Inside a prosthetic hand, a plastic rocker swings through 80 degrees to close four fingers. It needs a shaft across the palm. Positions run across the hand from its centre plane, thumb side positive.

The rocker's hub lies between -39.2 and 43.7 mm and is bored 5.2 mm. Two eyes of the plastic palm carry the shaft, at -43 to -39.5 and 44 to 48 mm, both bored 5.1 mm. It goes in from one side after the rocker is in place. The hand's cover has an ear outside each end, with inner faces at -43 and 48 mm, 2 mm thick. An M3 button-head screw, 8 mm long, passes through each ear and must find its thread in the shaft.

The rocker loads the shaft with up to 95 N when the fingers are held open. The hand isn't sealed. 50 a year.

The shaft has to slide through every bore from one side, so it has a single diameter, 5 mm. Bright-drawn 303 stainless bar already has that size and finish, resists damp and cuts cleanly. The lathe only faces and taps the ends.

Its length is 91 mm, the distance between the ears. The palm's eyes end flush with the shaft, so the screws pull each ear against steel and plastic together. An eye that prints proud would be squeezed by that much, so it is filed flush with the shaft before the cover goes on. The rocker stays free, with 0.3 mm between its hub and each eye.

Each screw has 8 - 2 = 6 mm left for the shaft. The M3 threads are 8 mm deep, in holes drilled to 9.5 mm, so the screws clamp before they bottom.

For strength I take the whole load at mid-span, between eyes 87 mm apart: 95 × 87 / 4 / 12.3 = 168 MPa. Drawn bar bears that, and the rocker's long hub spreads the load in practice. Chamfers of 0.3 mm help the shaft into the bores.

The model, in CadQuery:

```python
"""Rocker shaft, drawn along Z: z = 0 is its end at -43 mm across the hand, and +Z points to the thumb side."""

import cadquery as cq

TURNED_EDGE = 0.3
SHAFT_D = 5
SHAFT_Y = (-43, 48)
SHAFT_TAP = 8

long = SHAFT_Y[1] - SHAFT_Y[0]
shaft = (
    cq.Workplane("XY")
    .circle(SHAFT_D / 2)
    .extrude(long)
    .edges("%CIRCLE")
    .chamfer(TURNED_EDGE)
)
for end in ("<Z", ">Z"):
    shaft = (
        shaft.faces(end)
        .workplane()
        .cboreHole(2.5, 3, SHAFT_TAP, SHAFT_TAP + 1.5)
    )

result = shaft
```
